We need the piece that joins a robot's hollow roll spindle to its wrist housing, 200 a year. Datum: the spindle's front face, on the roll axis.

The spindle has a 150 mm recess, 4 deep, and eleven clearance holes for M10 on a 180 circle, at 30° steps. The twelfth place, at 0°, has a hole for an 8 mm dowel. Its screws come from the spindle's side. The wrist's face lies 146 ahead, with the same recess and twelve M10 threads, 22 deep, on a 180 circle. These start at 15°, and there is an 8 mm dowel hole at 0°. The wrist is fitted first, and its screws can't be reached from the front.

Cables and hoses pass through, so keep at least 102 mm open. Stay within 205 mm across. At the spindle's end the piece bears 2.7 kN m of bending and 2.4 kN m of twist, both at peak.

This is a short tube with two flanges, stiff in twist and open in the middle. It is turned from hollow bar in C45. Aluminium would twist three times as far at the same size.

The tube is 160 mm outside and 139.7 inside. Bending gives 2.7 kN m / 168,000 mm³ = 16 MPa, so stiffness sets the size, not strength. Both flanges are 200 mm across and 16 thick, with 3 mm spigots that centre in the recesses.

The rear flange has eleven M10 threads for the spindle's screws. At 30 kN each they hold 11 × 30 × 0.15 × 0.09 = 4.5 kN m by friction. Between them are twelve plain 12 mm holes, in line with the front flange's screw holes. The wrist's screws go in sideways between the flanges, where there is 114 mm of room, and a long driver reaches them through these holes. A reamed 8 mm dowel hole at each end fixes the angle.

The model, in build123d:

```python
"""Neck. Z runs along the roll axis toward the wrist, and the datum, the spindle's front face, lies at z = 216."""

import math
from typing import NamedTuple
from build123d import *

FRONT = (1, 0, 0)
FAR = (0, 1, 0)
UP = (0, 0, 1)
DOWN = (0, 0, -1)
ORIGIN = (0, 0, 0)
BOTH = (-1, 1)
LEAD_IN = 0.8  # chamfer at the mouth of a fitted bore
PILOT = 3  # height of a centring spigot; its recess is 1 deeper
PLAY, WIDE_PLAY = 0.04, 0.12  # off the diameter of a spigot that centres gearing, and of one that only guides
PITCH = {3: 0.5, 4: 0.7, 5: 0.8, 6: 1, 8: 1.25, 10: 1.5, 12: 1.75, 16: 2, 20: 2.5, 24: 3}
CLEARANCE = {3: 3.4, 4: 4.5, 5: 5.5, 6: 6.6, 8: 9, 10: 11, 12: 13.5, 16: 17.5, 24: 26}


class Holes(NamedTuple):
    """Like holes. at: their mouths; kind: through, blind, drilled (blind, with the drill's point), tap, tap through or ream; spot: diameter and height of a counterbore over the mouth."""
    name: str
    up: tuple
    at: list
    d: float
    depth: float
    kind: str = "through"
    spot: tuple = ()
    fine: float = 0

    @property
    def pitch(self):
        return self.fine or PITCH[self.d]

    @property
    def tap_drill(self):
        return round(self.d - self.pitch + 0.01, 1)

    @property
    def drill_depth(self):
        return self.depth + 2 * self.pitch


class Seat(NamedTuple):
    """A bore that stands on its floor at `at`. rough: its diameter as cast; spigot: the diameter of a boss left in it."""
    name: str
    up: tuple
    at: tuple
    d: float
    height: float
    rough: float = 0
    fit: bool = False
    spigot: float = 0


class Chamfer(NamedTuple):
    """A lead-in at the other mouth of a bore."""
    name: str
    up: tuple
    at: tuple
    d: float


class Flat(NamedTuple):
    """A face milled over length x width about `at`, with the face mill's radius in its corners."""
    name: str
    up: tuple
    at: tuple
    length: float
    width: float
    height: float


class Slot(NamedTuple):
    """A slot with round ends; at: the middle of its floor."""
    name: str
    up: tuple
    at: tuple
    length: float
    width: float
    height: float


FACE_MILL_R = 40


def plane(at, up):
    return Plane(at, x_dir=UP if up[0] and up[1] else FAR if up[0] else FRONT, z_dir=up)


def facing(at, up, turn=0):
    return plane(at, up).location * Rot(0, 0, turn)


def point(frame, *at):
    return tuple((frame * Pos(*at)).position)


def polar(r, angle, about=(0, 0)):
    return about[0] + r * math.cos(math.radians(angle)), about[1] + r * math.sin(math.radians(angle))


def spread(count, first=0):
    return [first + 360 * k / count for k in range(count)]


def circle_of(at, up, r, angles):
    return [point(facing(at, up), *polar(r, a), 0) for a in angles]


def mouths(frame, *groups, lift=0):
    """The places of the screws, pins or plugs in these holes."""
    return [frame * facing(at, holes.up) * Pos(0, 0, lift) for holes in groups for at in holes.at]


def tangents(circles):
    """The straight stretches of an outline that runs anticlockwise round circles (x, y, r); a negative r is a hollow."""
    lines = []
    for (x0, y0, r0), (x1, y1, r1) in zip(circles, circles[1:] + circles[:1]):
        normal = math.degrees(math.atan2(y1 - y0, x1 - x0) - math.acos((r0 - r1) / math.hypot(x1 - x0, y1 - y0)))
        lines.append((polar(r0, normal, (x0, y0)), polar(r1, normal, (x1, y1))))
    return lines


def oblong(x0, x1, y0, y1, r):
    return [(x0 + r, y0 + r, r), (x1 - r, y0 + r, r), (x1 - r, y1 - r, r), (x0 + r, y1 - r, r)]


def outline(circles, on=Plane.XY):
    lines = tangents(circles)
    with BuildSketch(on) as sketch:
        with BuildLine():
            for (a, b), (c, _) in zip(lines, lines[1:] + lines[:1]):
                Line(a, b)
                TangentArc(b, c, tangent=Vector(b) - Vector(a))
        make_face()
    return sketch.sketch


def profile(corners, on=Plane.XZ):
    """A polygon of corners (x, y), or (x, y, radius) where they are rounded."""
    with BuildSketch(on) as sketch:
        with BuildLine():
            Polyline(*[c[:2] for c in corners], close=True)
        make_face()
        for x, y, r in (c for c in corners if len(c) == 3):
            fillet(sketch.vertices().sort_by_distance((x, y, 0))[0], r)
    return sketch.sketch


def turned(corners, at=ORIGIN, up=UP):
    """A solid of revolution from corners (r, z)."""
    axis = plane(at, up)
    with BuildPart() as body:
        revolve(profile(corners, Plane(at, x_dir=axis.x_dir, z_dir=-axis.y_dir)), Axis(at, up))
    return body.part


def machine(*cuts):
    """Cuts faces, seats and holes from the part that is being built."""
    for cut in cuts:
        if isinstance(cut, Flat):
            patch = oblong(-cut.length / 2, cut.length / 2, -cut.width / 2, cut.width / 2, FACE_MILL_R)
            extrude(outline(patch, plane(cut.at, cut.up)), cut.height, dir=cut.up, mode=Mode.SUBTRACT)
        elif isinstance(cut, Slot):
            ends = [(s * (cut.length - cut.width) / 2, 0, cut.width / 2) for s in BOTH]
            extrude(outline(ends, plane(cut.at, cut.up)), cut.height, dir=cut.up, mode=Mode.SUBTRACT)
        elif isinstance(cut, Chamfer):
            add(turned([(0, -LEAD_IN), (cut.d / 2, -LEAD_IN), (cut.d / 2 + LEAD_IN, 0), (0, 0)], cut.at, cut.up), mode=Mode.SUBTRACT)
        elif isinstance(cut, Seat):
            r, h = cut.d / 2, cut.height
            mouth = [(r, h - LEAD_IN), (r + LEAD_IN, h)] if cut.fit else [(r, h)]
            add(turned([(cut.spigot / 2, 0), (r, 0), *mouth, (cut.spigot / 2, h)], cut.at, cut.up), mode=Mode.SUBTRACT)
        else:
            r = cut.d / 2
            head = [(0, cut.spot[1]), (cut.spot[0] / 2, cut.spot[1]), (cut.spot[0] / 2, 0)] if cut.spot else [(0, 0)]
            tip = [(cut.tap_drill / 2, -cut.depth), (cut.tap_drill / 2, -cut.drill_depth), (0, -cut.drill_depth)] if cut.kind == "tap" else [(0, -cut.depth - 0.6 * r * (cut.kind == "drilled"))]
            tool = turned([*head, (r, 0), (r, -cut.depth), *tip])
            with Locations(*mouths(Pos(), cut)):
                add(tool, mode=Mode.SUBTRACT)


TUBE_FRONT = 190
WRIST_REAR = 362
NECK_FLANGE_R, NECK_BOLT_R, NECK_PILOT, NECK_ANGLES, NECK_DOWEL = 100, 90, 150, spread(12, 15), 8


def lathed(corners, *holes):
    with BuildPart() as piece:
        revolve(profile(corners), Axis.Z)
        machine(*holes)
    return piece.part


SPINDLE_PILOT = 110
SPINDLE_ANGLES = spread(12)
SPINDLE_FLANGE = TUBE_FRONT + 12
SPINDLE_FRONT = 216
NECK_OD, NECK_BORE, NECK_FLANGE_T = 160, 139.7, 16
SPINDLE_BOLTS = Holes("screw hole", DOWN, circle_of((0, 0, SPINDLE_FLANGE), UP, NECK_BOLT_R, SPINDLE_ANGLES[1:]), CLEARANCE[10], SPINDLE_FRONT - SPINDLE_FLANGE)


def spigot_end(bore, pilot, z, out):
    """Corners of a centring spigot on the face at z, from the bore outward."""
    r, tip = (pilot - (PLAY if pilot == SPINDLE_PILOT else WIDE_PLAY)) / 2, z + out * PILOT
    return [(bore / 2, tip), (r - 0.5, tip), (r, tip - out * 0.5), (r, z)]


NECK_WAIST = (SPINDLE_FRONT + NECK_FLANGE_T, WRIST_REAR - NECK_FLANGE_T)
NECK = [*spigot_end(NECK_BORE, NECK_PILOT, SPINDLE_FRONT, -1), (NECK_FLANGE_R - 1, SPINDLE_FRONT), (NECK_FLANGE_R, SPINDLE_FRONT + 1), (NECK_FLANGE_R, NECK_WAIST[0]), (NECK_OD / 2, NECK_WAIST[0]),
        (NECK_OD / 2, NECK_WAIST[1]), (NECK_FLANGE_R, NECK_WAIST[1]), (NECK_FLANGE_R, WRIST_REAR - 1), (NECK_FLANGE_R - 1, WRIST_REAR), *spigot_end(NECK_BORE, NECK_PILOT, WRIST_REAR, 1)[::-1]]
NECK_BOLTS = Holes("screw hole", DOWN, circle_of((0, 0, NECK_WAIST[1]), UP, NECK_BOLT_R, NECK_ANGLES), CLEARANCE[10], NECK_FLANGE_T)
NECK_ACCESS = Holes("hole for the driver", DOWN, [(x, y, SPINDLE_FRONT) for x, y, _ in NECK_BOLTS.at], 12, NECK_FLANGE_T)
NECK_TAPS = Holes("spindle thread", DOWN, [(x, y, SPINDLE_FRONT) for x, y, _ in SPINDLE_BOLTS.at], 10, NECK_FLANGE_T, "tap through")
NECK_DOWELS = [Holes("dowel hole", up, [(NECK_BOLT_R, 0, z)], NECK_DOWEL, 11, "ream") for up, z in ((DOWN, SPINDLE_FRONT), (UP, WRIST_REAR))]

result = lathed(NECK, NECK_BOLTS, NECK_ACCESS, NECK_TAPS, *NECK_DOWELS)
```
